- Wheel in the slow half of a servo's gear train, fixed to a hardened pinion that drives the output.
- Heights are from the top of the output wheel, which passes underneath.
- Driving pinion: case-hardened, 12 teeth, module 0.3, 20°, profile shift +0.4, at 9.0 mm centres, up to 2.7. Ratio 4:1; scatter may close the centres by 0.09 mm.
- Its own pinion has a shoulder at 0.5. Above it come a ground step, 6.2 across and 0.9 long, then eleven teeth, module 0.5, profile shift +0.4, turned down to 5.8 across and ending at 2.7.
- The output's neck, 6.5 mm across, stands 10.8 mm from the axis.
- Case bosses on this axis and the driving pinion's begin at 3.3, and the bush flanges under them, 4 mm across, at 3.0; the gear floats upward by 0.3.
- At stall it passes 0.39 N m to its pinion. Unloaded it turns at 244 rpm in grease.
- Quantity: 50,000 a year.

Forty-eight teeth take 385 N mm / 7.2 mm = 53 N at stall, from a case-hardened pinion that would wear a soft wheel. The wheel is therefore 42CrMo4, turned, broached and hobbed, then hardened through.

It is 2.0 mm thick and stands from 0.5 to 2.5 mm, inside the driving pinion's length. The tips are 14.73 mm across and pass the output's neck with 0.19 mm to spare, so the wheel can't grow. A profile shift of -0.45 and thinned teeth let the centres close.

The hole has two jobs, kept apart. From below, a seat 6.18 mm across and 1.1 mm deep is ground after hardening and grips the pinion's step, 0.02 mm tight. Above it, eleven grooves take the torque with 0.1 mm of play on the diameter, so hardening distortion doesn't jam them. Their flanks see 385/(2.7 x 11 x 0.4 x 0.9) = 36 MPa.

CAD program (CadQuery, mm):

```python
"""Third wheel. Its lower face lies on z = 0, which is height 0.5 in the brief."""

import math
import cadquery as cq

PRESSURE_ANGLE = 20
SHIFT = 0.4
WHEEL_SHIFT = -0.45
WHEEL_BACKLASH = 0.04
LAST_BACKLASH = 0.025
THIRD_WHEEL = (0.3, 48, WHEEL_SHIFT, WHEEL_BACKLASH)
THIRD_PINION = (0.5, 11, SHIFT, LAST_BACKLASH)
EDGE = 0.1  # chamfer on turned edges
STUB_PRESS = 0.02
LARGE_STUB = (5.8, 5, 1)
STEP_D = 6.2
STEP_SEAT_L = 1.1
GROOVE_PLAY = 0.1
STEP_SEAT_D = STEP_D - STUB_PRESS
THIRD_WHEEL_T = 2


def tan(degrees):
    return math.tan(math.radians(degrees))


def tip_d(gear):
    module, teeth, shift, _ = gear
    return module * (teeth + 2 + 2 * shift)


def gear_outline(gear):
    """Involute teeth, 2.25 modules deep, the first one on +x."""
    module, teeth, shift, backlash = gear
    pitch_r, tip_r = module * teeth / 2, tip_d(gear) / 2
    root_r, base_r = tip_r - 2.25 * module, pitch_r * math.cos(math.radians(PRESSURE_ANGLE))
    thickness = module * (math.pi / 2 + 2 * shift * tan(PRESSURE_ANGLE)) - backlash

    def involute(r):
        angle = math.acos(min(base_r / r, 1))
        return math.tan(angle) - angle

    def polar(r, tooth, angle=0):
        angle += 2 * math.pi * tooth / teeth
        return r * math.cos(angle), r * math.sin(angle)

    def flank(r, tooth, side):
        return polar(r, tooth, side * (thickness / 2 / pitch_r + involute(pitch_r) - involute(r)))

    foot_r = max(root_r, base_r)
    middle_r = (foot_r + tip_r) / 2
    outline = cq.Workplane("XY").moveTo(*flank(root_r, 0, -1))
    for tooth in range(teeth):
        if foot_r > root_r:
            outline = outline.lineTo(*flank(foot_r, tooth, -1))
        outline = (
            outline.threePointArc(flank(middle_r, tooth, -1), flank(tip_r, tooth, -1))
            .threePointArc(polar(tip_r, tooth), flank(tip_r, tooth, 1))
            .threePointArc(flank(middle_r, tooth, 1), flank(foot_r, tooth, 1))
        )
        if foot_r > root_r:
            outline = outline.lineTo(*flank(root_r, tooth, 1))
        outline = outline.threePointArc(polar(root_r, tooth + 0.5), flank(root_r, tooth + 1, -1))
    return outline.close()


def stub_socket(stub, teeth, depth, grip=STUB_PRESS):
    """The grooved hole in a wheel; the stub's tips are that much tight in it."""
    stub_d, pilot_d, groove_w = stub
    groove_l = stub_d - pilot_d
    return (
        cq.Workplane("XY")
        .polarArray(stub_d / 2 + EDGE - groove_l / 2, 0, 360, teeth)
        .rect(groove_l, groove_w)
        .extrude(depth)
        .intersect(cq.Workplane("XY").circle((stub_d - grip) / 2).extrude(depth))
        .union(cq.Workplane("XY").circle(pilot_d / 2).extrude(depth))
    )


result = (
    gear_outline(THIRD_WHEEL)
    .extrude(THIRD_WHEEL_T)
    .cut(stub_socket(LARGE_STUB, THIRD_PINION[1], THIRD_WHEEL_T, -GROOVE_PLAY))
    .cut(cq.Workplane("XY").circle(STEP_SEAT_D / 2).extrude(STEP_SEAT_L))
    .faces("<Z")
    .edges("%CIRCLE")
    .filter(lambda e: e.IsClosed())
    .chamfer(EDGE)
)
```
